- Closes the left side of a transplanter's rear bevel gear box, holds one bearing of the differential, and carries an axle tube's flange.
- Datum: the joint face with the box, on the bearing's axis.
- Box: opening 160 mm square with 50 mm corner radii. M8 threads at 72 mm across and 72 mm up or down, for M8 x 25 screws; 6 mm dowels 90 mm above and below the axis.
- Bearing 62 mm outside, 16 wide, starting 1 mm outside the joint.
- Axle flange: seats 23 mm outside the joint; 108 mm in diameter, with a 62 mm spigot 6 mm long; four M8 bolts on a 90 mm circle at 45 degrees; two 10 mm dowels, 41 mm above and below.
- Loads: 3 kN across the bearing; 210 Nm about the axis when braking; 1.4 kNm of bending through the axle flange, as a rear wheel carries up to 4 kN, 354 mm outside the hanger that holds the tube.
- Packed with grease, must stay tight in mud. 100 a year.

Bearing, spigot and joint must share one axis, so one casting holds all three. At 100 a year a sand mould's pattern is cheap enough. Ductile iron holds threads and a bearing seat under shock better than cast aluminium.

A single 62 mm bore goes right through. Its 23 mm take a 1 mm gap, the 16 mm bearing and the 6 mm spigot, so one boring cut lines up everything.

Round it stands a 112 mm boss, wide enough for the flange. Its M8 threads are 17 mm deep and end blind, so no grease creeps out along the bolts. The two dowels take the braking torque: 210 / 0.082 = 2.6 kN each. The bending pulls at the two lower bolts, 86 mm from the flange's upper edge: 1400 / (2 x 0.086) = 8.1 kN each, about half the preload of an M8 bolt of class 8.8.

The rest is a flat flange, 10 mm thick and spot-faced to 9 mm under the screws, with lugs at screws and dowels. The bending pulls at its two lower screws, 159 mm from its upper edge: 1400 / (2 x 0.159) = 4.4 kN each. At the boss, 46 mm away, that puts 202 Nm on a strip some 100 mm wide: 120 MPa, under half the 250 MPa at which ductile iron yields. Outside walls have 1.5 degrees of draft; both faces carry 2 mm of stock for milling.

CAD program (FreeCAD, mm):

```python
"""Rear box cover. The joint face is at z = 0, and the outside lies toward -z."""

import math
import FreeCAD as App
import Part
from FreeCAD import Vector


def sin(angle):
    return math.sin(math.radians(angle))


def cos(angle):
    return math.cos(math.radians(angle))


def tan(angle):
    return math.tan(math.radians(angle))


def polar(r, angle, x=0, y=0):
    return (x + r * cos(angle), y + r * sin(angle))


def circle_of(count, r, start=0, x=0, y=0):
    return [polar(r, start + 360 * k / count, x, y) for k in range(count)]


def grid(xs, ys):
    return [(x, y) for x in xs for y in ys]


def both(size):
    return (-size, size)


CENTRE = [(0, 0)]
PITCH = {3: 0.5, 4: 0.7, 5: 0.8, 6: 1, 8: 1.25, 10: 1.5, 12: 1.75, 16: 2}  # ISO metric coarse
CLEAR = {3: 3.4, 4: 4.5, 5: 5.5, 6: 6.6, 8: 9, 10: 11, 12: 13.5}  # ISO 273 medium
BEARINGS = {6004: (20, 42, 12), 6204: (20, 47, 14), "NJ204": (20, 47, 14), 6206: (30, 62, 16)}
STOCK, DRAFT, CAST_WALL = 2, 1.5, 6  # sand castings
DOWEL = 6
CASE_JOINT = 72
CASE_FACE = 95
SPOT = 9
LUG = 10
REAR_BOX = [(x, y, 50) for x, y in ((-30, -30), (30, -30), (30, 30), (-30, 30))]
KNUCKLE = [(0, 0, 80)]
FLANGE_BOLTS = circle_of(4, 45, 45)
FLANGE_DOWEL, FLANGE_DOWEL_R = 10, 41  # diameter, and distance from the axis; the pair takes the braking torque


def belt(circles, grow=0, z=0):
    """A wire run anticlockwise round circles (x, y, r), as a belt is; a negative r presses in from outside."""
    circles = [(x, y, r + grow) for x, y, r in circles]
    turns = [math.degrees(math.atan2(v - y, u - x) - math.acos((r - q) / math.hypot(u - x, v - y))) for (x, y, r), (u, v, q) in zip(circles, circles[1:] + circles[:1])]
    edges = []
    for k, (x, y, r) in enumerate(circles):
        come, go, (u, v, q) = turns[k - 1], turns[k], circles[(k + 1) % len(circles)]
        swept = (go - come) % 360 if r > 0 else -((come - go) % 360)
        start, middle, end = [Vector(*polar(r, angle, x, y), z) for angle in (come, come + swept / 2, go)]
        edges.append(Part.Arc(start, middle, end).toShape())
        edges.append(Part.LineSegment(end, Vector(*polar(q, go, u, v), z)).toShape())
    return Part.Wire(edges)


def slab(circles, grow, z0, z1, draft=0):
    """A solid with a belt's outline from z0 to z1, narrowing by the draft."""
    narrow = abs(z1 - z0) * tan(draft)
    return Part.makeLoft([belt(circles, grow, z0), belt(circles, grow - narrow, z1)], True, True)


def boss(d, z0, z1, points=CENTRE, draft=0):
    """Round bosses from z0 to z1, narrowing by the draft."""
    high = abs(z1 - z0)
    way = Vector(0, 0, math.copysign(1, z1 - z0))
    if draft:
        return [Part.makeCone(d / 2, d / 2 - high * tan(draft), high, Vector(x, y, z0), way) for x, y in points]
    return [Part.makeCylinder(d / 2, high, Vector(x, y, z0), way) for x, y in points]


def bore(part, d, z0, z1, points=CENTRE):
    return part.cut(boss(d, z0, z1, points))


def through(part, d, points=CENTRE):
    return bore(part, d, -3000, 3000, points)


def tapped(part, d, z0, z1, points=CENTRE):
    """Blind threads from z0 to z1, drilled two pitches deeper."""
    part = bore(part, d, z0, z1, points)
    return bore(part, round(d - PITCH[d] + 0.001, 1), z0, z1 + math.copysign(2 * PITCH[d], z1 - z0), points)


def faced(part, z0, z1):
    """Mills a casting to its height."""
    return part.common(Part.makeBox(4000, 4000, z1 - z0, Vector(-2000, -2000, z0)))


def cast_cover(plan, lugs):
    plate = slab(plan, CAST_WALL + 1, STOCK, -SPOT - 1, DRAFT)
    return plate.multiFuse(boss(2 * LUG + 2, STOCK, -SPOT - 1, lugs, DRAFT)).removeSplitter()


def cover_holes(part, lugs):
    part = through(part, CLEAR[8], lugs)
    return bore(part, 16, -SPOT, -SPOT - 2, lugs)


def flange_holes(part, face, points=FLANGE_BOLTS):
    """For an axle flange on a case's outer pad."""
    part = tapped(part, 8, face, face + 17, points)
    return bore(part, FLANGE_DOWEL, face, face + 11, grid([0], both(FLANGE_DOWEL_R)))


REAR_LUGS = circle_of(4, 102, 45)
SIDE_DOWELS = grid([0], both(KNUCKLE[0][2] + LUG))
COVER_BACK = CASE_JOINT - CASE_FACE
raw = False

cover = cast_cover(REAR_BOX, REAR_LUGS + SIDE_DOWELS)
cover = cover.multiFuse(boss(112, -SPOT, COVER_BACK - STOCK, draft=DRAFT)).removeSplitter()
if not raw:
    cover = faced(cover, COVER_BACK, 0)
    cover = through(cover, BEARINGS[6206][1])
    cover = cover_holes(cover, REAR_LUGS)
    cover = through(cover, DOWEL, SIDE_DOWELS)
    cover = flange_holes(cover, COVER_BACK)

result = cover.removeSplitter()
Part.show(result)
```
